- Covers three status lamps on the sloping floor of a fan-shaped recess. The lamps should show only when lit, and no drip may enter.
- Datum: foot of the recess's back wall, on the centre line; distances run outward along the floor.
- Lamp holes: 3.2 mm, 30.5 mm out, on the centre line and 11.5 mm to each side.
- Side walls: 18 mm from the centre line at the datum, each splayed by 16°.
- A receiver window's sill covers the first 2.9 mm.
- A curved row of dimples crosses the centre line 56 mm out.
- The floor is flat and can be sunk locally to suit.
- 60,000 a year.

A flat cover that must hide unlit lamps is best cut from tinted polycarbonate sheet. With adhesive already on its back, it seals the three holes as it is pressed down. A steel-rule die cuts any outline for little tool cost, so nothing is gained by moulding it.

The outline follows the recess. It starts 5 mm out, clear of the receiver's sill, and ends 47 mm out, short of the dimples. Its sides splay by 15.5°, almost parallel to the walls, from 30 mm apart to about 50. About 4 mm is left to the wall along each side.

The front edge is an arc of 64 mm radius, and the corners are rounded by 1.5 mm so that they do not lift. The sheet is 1 mm thick. In a seat 0.8 mm deep, its edge stands only 0.2 mm proud.

The part in FreeCAD (millimetres):

```python
"""Lamp panel, with its back on z = 0 and x outward along the floor.

The origin lies on the centre line, 4.5 mm out from the foot of the recess's back wall.
DECK_X (the origin) and PANEL_X (the panel's two ends) count from a point 58.5 mm behind that foot.
"""

import math
import FreeCAD as App
import Part
from FreeCAD import Vector


def tan(degrees):
    return math.tan(math.radians(degrees))


DECK_X = 63
SPLAY = 16
PANEL_X = (63.5, 105.5)
PANEL_Y = 15
PANEL_R = 64
PANEL_T = 1


def panel_outline():
    back = PANEL_X[0] - DECK_X
    front = PANEL_X[1] - DECK_X
    centre = front - PANEL_R
    slope = tan(SPLAY - 0.5)

    # Where the splayed sides meet the front arc
    a = 1 + slope**2
    b = PANEL_Y * slope - centre
    c = centre**2 + PANEL_Y**2 - PANEL_R**2
    corner = (-b + math.sqrt(b**2 - a * c)) / a

    back_y = PANEL_Y + back * slope
    corner_y = PANEL_Y + corner * slope
    p1 = Vector(back, -back_y, 0)
    p2 = Vector(corner, -corner_y, 0)
    p3 = Vector(corner, corner_y, 0)
    p4 = Vector(back, back_y, 0)
    return Part.Face(Part.Wire([
        Part.LineSegment(p1, p2).toShape(),
        Part.Arc(p2, Vector(front, 0, 0), p3).toShape(),
        Part.LineSegment(p3, p4).toShape(),
        Part.LineSegment(p4, p1).toShape(),
    ]))


panel = panel_outline().extrude(Vector(0, 0, PANEL_T))
corners = [e for e in panel.Edges if e.BoundBox.ZLength > PANEL_T / 2]
panel = panel.makeFillet(1.5, corners)

result = panel
Part.show(result)
```
